- Houses the board that links a crawler's supply cable to its two drives.
- Datum: z = 0 is the top of the plate it stands on; y = 0 is the side of a motor housing beside it, which it must not touch; x = 0 is the first fixing.
- Fixings: two M4 screws from below, at x 0 and 60, y 22.
- Board: 60 × 61 × 1.6 mm, four M3 screws 50 × 51 mm apart, parts up to 25 mm high.
- Panel sockets on the side facing +x: two M12 × 1, one M20 × 1.5, with flanges of 14 and 24 mm. One pressure vent, M12 × 1.5.
- A flat lid, held by M3 screws, closes the side away from the motor.
- Rain, dust and knocks; the cable's weight is held elsewhere.
- One per crawler, 12 a year.

Rain and a handful of threaded openings point to one solid body with a single joint. The box is hollowed from a 103 × 39 × 92 mm block of 6061-T6 and stands 2 mm clear of the motor.

The room is 93 × 77 mm and 36 mm deep, with 12 mm corner radii. Those radii suit a stout cutter and leave metal in the corners for the lid's M3 threads, outside the seal. An O-ring groove 1.15 mm deep squeezes a 1.5 mm cord under the flat lid.

Side walls of 5 mm give the M12 sockets five turns of thread and the M20 socket three. The lower wall is 10 mm, because the M4 fixings need holes 8.25 mm deep that must not break into the room.

Four bosses lift the board 6 mm off the 3 mm floor, which gives its screws thread and leaves 28 mm above it for tall parts.

The part in build123d (millimetres):

```python
"""Link box. The brief's zero lies at (120, 72, 32) here; the axes point the same way."""

from build123d import *

PITCH = {2.5: 0.45, 3: 0.5, 4: 0.7, 5: 0.8, 6: 1.0}
CORD_DEPTH = 1.15
CORD_W = 2.1
CORD_LAND = 1
SOCKET_D = 12
BOX_X = (99, 202)
BOX_Y = (74, 113)
BOX_Z = (32, 124)
BOX_ROOM, BOX_FLOOR, LINK_BOARD_Y = (104, 197, 42, 119), 77, 83
BOX_LID_SCREWS = [(x, z) for x in (103.5, 197.5) for z in (38, 119.5)]
BOX_FEET = [(120, 94), (180, 94)]
LINK_SCREWS = [(x, z) for x in (117, 167) for z in (55, 106)]
BOX_SOCKETS, UMBILICAL, BOX_VENT = [(93, 108), (102, 88)], (96, 62), (88, 56)
GLAND_D = 20
WAYS = {"+X": (1, 0, 0), "-X": (-1, 0, 0), "+Y": (0, 1, 0), "-Y": (0, -1, 0), "+Z": (0, 0, 1), "-Z": (0, 0, -1)}
BELOW = (Align.CENTER, Align.CENTER, Align.MAX)
CENTRE = [(0, 0)]


def at(way, x=0, y=0, z=0, spin=0):
    """A place whose z axis points that way."""
    return Plane((x, y, z), x_dir=(0, 1, 0) if way[1] == "X" else (1, 0, 0), z_dir=WAYS[way]).location * Rot(0, 0, spin)


def spots(way, level, points, spin=0):
    """Places on the face that looks that way; points are (y, z), (x, z) or (x, y)."""
    k = "XYZ".index(way[1])
    return [at(way, *p[:k], level, *p[k:], spin=spin) for p in points]


def outline(*corners):
    """A polygon; a corner (u, v, r) is rounded."""
    area = sum(a[0] * b[1] - b[0] * a[1] for a, b in zip(corners, corners[1:] + corners[:1]))
    with BuildSketch(mode=Mode.PRIVATE) as sketch:
        Polygon(*[c[:2] for c in corners][:: 1 if area > 0 else -1], align=None)
        for u, v, r in (c for c in corners if len(c) > 2 and c[2]):
            fillet(sketch.vertices().sort_by_distance((u, v, 0))[0], r)
    return sketch.sketch


def rect(u0, u1, v0, v1, r=0):
    return outline((u0, v0, r), (u1, v0, r), (u1, v1, r), (u0, v1, r))


def discs(d, points=CENTRE):
    with BuildSketch(mode=Mode.PRIVATE) as sketch:
        with Locations(*points):
            Circle(d / 2)
    return sketch.sketch


def pad(sketch, axis, a, b, mode=Mode.ADD):
    """Extrudes a sketch from a to b along X, Y or Z."""
    plane = {"X": Plane.YZ.offset(a), "Y": Plane.XZ.offset(-a), "Z": Plane.XY.offset(a)}[axis]
    extrude(plane * sketch, amount=abs(b - a), dir=WAYS[("+" if b > a else "-") + axis], mode=mode)


def pocket(sketch, axis, a, b):
    pad(sketch, axis, a, b, Mode.SUBTRACT)


def holes(way, level, points, d, depth, lead=0):
    """Holes into the face that looks that way, with a 90 degree lead-in."""
    with Locations(*spots(way, level, points)):
        Cylinder(d / 2, depth, align=BELOW, mode=Mode.SUBTRACT)
        if lead:
            Cone(d / 2, d / 2 + lead, lead, align=BELOW, mode=Mode.SUBTRACT)


def tapped(way, level, points, size, depth):
    """Blind threads, drilled two and a half pitches deeper."""
    holes(way, level, points, size, depth)
    holes(way, level, points, round(size - PITCH[size], 2), depth + 2.5 * PITCH[size])


def threaded(way, level, points, size, depth, pitch=None):
    """Threads through a wall; coarse, unless a pitch is given."""
    holes(way, level, points, size, depth)


def cord_groove(room, land, width=CORD_W):
    """The face of an O-ring's groove that runs round a room."""
    return room(land + width).cut(room(land)).faces()[0]


def box_room(grow=0.0):
    x0, x1, z0, z1 = BOX_ROOM[0] - grow, BOX_ROOM[1] + grow, BOX_ROOM[2] - grow, BOX_ROOM[3] + grow
    return rect(x0, x1, z0, z1, 12 + grow)


with BuildPart() as part:
    pad(rect(*BOX_X, *BOX_Z, 2), "Y", *BOX_Y)
    pocket(box_room(), "Y", BOX_Y[1], BOX_FLOOR)
    pocket(cord_groove(box_room, CORD_LAND), "Y", BOX_Y[1], BOX_Y[1] - CORD_DEPTH)
    pad(discs(7, LINK_SCREWS), "Y", BOX_FLOOR, LINK_BOARD_Y)
    tapped("+Y", LINK_BOARD_Y, LINK_SCREWS, 3, 5.2)
    tapped("+Y", BOX_Y[1], BOX_LID_SCREWS, 3, 8)
    tapped("-Z", BOX_Z[0], BOX_FEET, 4, 6.5)
    threaded("+X", BOX_X[1], BOX_SOCKETS, SOCKET_D, 14, 1)
    threaded("+X", BOX_X[1], [UMBILICAL], GLAND_D, 8, 1.5)
    threaded("-X", BOX_X[0], [BOX_VENT], 12, 6, 1.5)

result = part.part
```
